A bought camera board has to be fixed on top of a camera's body, with a sheet-metal can over it. We need the piece in between.

The lens axis is zero; x runs away from the camera's support and y sideways. The body's top is flat, from x -14.75 to 9.55 and y ±10.5 (±17 up to x -8.95), with M2 threads at (-11.25, 0) and (6.75, 6.5). The camera board has clearance holes at x -10.15 and 15.65, y ±18.4, and its underside must lie flat. The can's ears sit on the board at the same four places. Board and ear together are 2.1 mm thick, and M2 x 4 screws are in stock. The image chip, 6 x 6 mm, hangs 1.2 mm below the board on the axis. A plug hangs down at x 12.55 to 18.55, y ±12. The camera rides on a fast gantry. 800 a year.

The board's four fixing points lie outside the camera's body, so a plate has to carry them. It is laser-cut from 5052, 2 mm thick, with four ears reaching y ±21.

That thickness settles three things. It gives the M2 threads five turns; the stock screw uses 1.9 mm of them after passing can and board. It leaves the 1.2 mm chip 0.8 mm above the body. It also hides the heads of the two screws that hold the plate down: their countersinks are 4.5 mm across and 1.15 mm deep, so the board lies flat over them. If the plate ended level with the camera board, at x -13.65, the one at (-11.25, 0) would come within 0.15 mm of its edge, a lip that a small error in the jig cuts through. So the plate's edge lies 0.6 mm further out, at x -14.25: this leaves 0.75 mm, and the edge still lies 0.5 mm inside the body's end.

A 9 mm hole on the axis clears the chip's 8.5 mm diagonal. A notch from x 12.25 to the outer edge, 24.6 mm wide, lets the plug through with 0.3 mm round it. The threads and countersinks are made in a jig after cutting.

The part in build123d (millimetres):

```python
"""Can base. x is called u, and the lens axis lies at u = 68.25 (LENS_U); y is the brief's. z = 0 is the underside, which lies on the camera's body."""

import math
from collections import namedtuple
from build123d import *

Z = Vector(0, 0, 1)
CUT = Mode.SUBTRACT
PITCH = {1.6: 0.35, 2: 0.4, 2.5: 0.45, 3: 0.5, 4: 0.7, 6: 1}
CLEAR = {1.6: 1.8, 2: 2.2, 2.5: 2.7, 3: 3.4, 4: 4.5}
RUN_OUT = 3  # pitches drilled below a blind thread
REAM_OUT = 0.5  # drilled below a blind reamed hole
REAM_STOCK = 0.2
POINT = 0.5 / math.tan(math.radians(59))  # a drill's point, in diameters
Holes = namedtuple("Holes", "spots d depth kind blind sink", defaults=("drill", False, 0))


def along(direction, points):
    return [(Vector(p), Vector(direction)) for p in points]


def down(z, points):
    return along(-Z, [(*p, z) for p in points])


def core_of(holes):
    """Diameter and depth of the drill that goes first."""
    if holes.kind == "tap":
        return holes.d - PITCH[holes.d], holes.depth + RUN_OUT * PITCH[holes.d] * holes.blind
    if holes.kind == "ream":
        return round(20 * (holes.d - REAM_STOCK)) / 20, holes.depth + REAM_OUT * holes.blind
    return holes.d, holes.depth


def drill(*groups):
    """Cuts holes in the piece that is being built. A blind hole ends in the drill's point."""
    for holes in groups:
        core, deep = core_of(holes)
        r, lead = holes.d / 2, 0.3
        wall = [(holes.sink / 2, -lead), (holes.sink / 2, 0), (r, holes.sink / 2 - r)] if holes.sink else [(r, -lead)]
        step = [(core / 2, holes.depth), (core / 2, deep)] if deep > holes.depth else []
        tip = deep + POINT * core * (holes.blind and holes.kind != "flat")
        tool = Solid.revolve(section([(0, -lead), *wall, (r, holes.depth), *step, (0, tip)]).face(), 360, Axis.Z)
        with Locations(*[Plane(at, z_dir=into) for at, into in holes.spots]):
            add(tool, mode=CUT)


def outline(corners):
    """A sketch through (x, y) or (x, y, corner radius)."""
    area = sum(a[0] * b[1] - b[0] * a[1] for a, b in zip(corners, [*corners[1:], corners[0]]))
    with BuildSketch() as sketch:
        Polygon(*[c[:2] for c in (corners if area > 0 else corners[::-1])], align=None)
        for x, y, radius in (c for c in corners if len(c) == 3):
            fillet(sketch.vertices().sort_by_distance((x, y, 0))[0], radius)
    return sketch.sketch


def chamfered(profile):
    """The points of a turned profile, in which (r, z, c) is a corner broken by c."""
    points = []
    for before, here, after in zip([profile[-1], *profile], profile, [*profile[1:], profile[0]]):
        if len(here) == 2:
            points.append(here)
            continue
        for other in (before, after):
            share = here[2] / math.dist(here[:2], other[:2])
            points.append((here[0] + (other[0] - here[0]) * share, here[1] + (other[1] - here[1]) * share))
    return points


def section(profile):
    """Half the section of a round piece about z."""
    return Plane.XZ * outline(chamfered(profile))


def raise_from(sketch, z0, z1, mode=Mode.ADD):
    """Extrudes a sketch in x and y from z0 to z1."""
    extrude(Pos(0, 0, z0) * sketch, z1 - z0, dir=Z, mode=mode)


def discs(points, d):
    with BuildSketch() as sketch:
        with Locations(*points):
            Circle(d / 2)
    return sketch.sketch


LENS_U = 68.25
IMAGER_HOLE = 9
CAN_BASE_SCREWS = [(57, 0), (75, -6.5)]  # u and -y
CAN_U = (54.6, 87.4)
CAN_W = 15
CAN_EAR = 21
CAN_EAR_W = 6
CAN_BASE_T = 2
CAN_BASE_LIP = 0.6  # the base reaches this far past the imager's left edge, which leaves 0.75 beside a countersink
CAN_SCREWS = [(u, y) for u in (CAN_U[0] + 3.5, CAN_U[1] - 3.5) for y in (-18.4, 18.4)]
CAMERA_PLUG = (80.8, 86.8, 12, 37)  # u from and to, half its length; the last number isn't used here
CAN_BASE_HOLES = {
    "can screws": Holes(down(CAN_BASE_T, CAN_SCREWS), 2, CAN_BASE_T, "tap"),
    "body screws": Holes(down(CAN_BASE_T, [(u, -z) for u, z in CAN_BASE_SCREWS]), CLEAR[2], CAN_BASE_T, sink=4.5),
}


def can_plan(notch):
    """The plan of the can's base and of the imager: four ears, and with notch, for the base, a way for the plug and a lip on the left."""
    left, right = CAN_U
    side = [(left - CAN_BASE_LIP * notch, CAN_EAR, 0.8), (left + CAN_EAR_W + 1, CAN_EAR, 0.8), (left + CAN_EAR_W + 1, CAN_W + 0.5, 0.8), (right - CAN_EAR_W - 1, CAN_W + 0.5, 0.8), (right - CAN_EAR_W - 1, CAN_EAR, 0.8), (right, CAN_EAR, 0.8)]
    side += [(right, CAMERA_PLUG[2] + 0.3), (CAMERA_PLUG[0] - 0.3, CAMERA_PLUG[2] + 0.3)] if notch else []
    return outline(side + [(u, -y, *r) for u, y, *r in side[::-1]])


def can_base_outline():
    return can_plan(True) - discs([(LENS_U, 0)], IMAGER_HOLE)


with BuildPart() as base:
    raise_from(can_base_outline(), 0, CAN_BASE_T)
    drill(*CAN_BASE_HOLES.values())

result = base.part
```
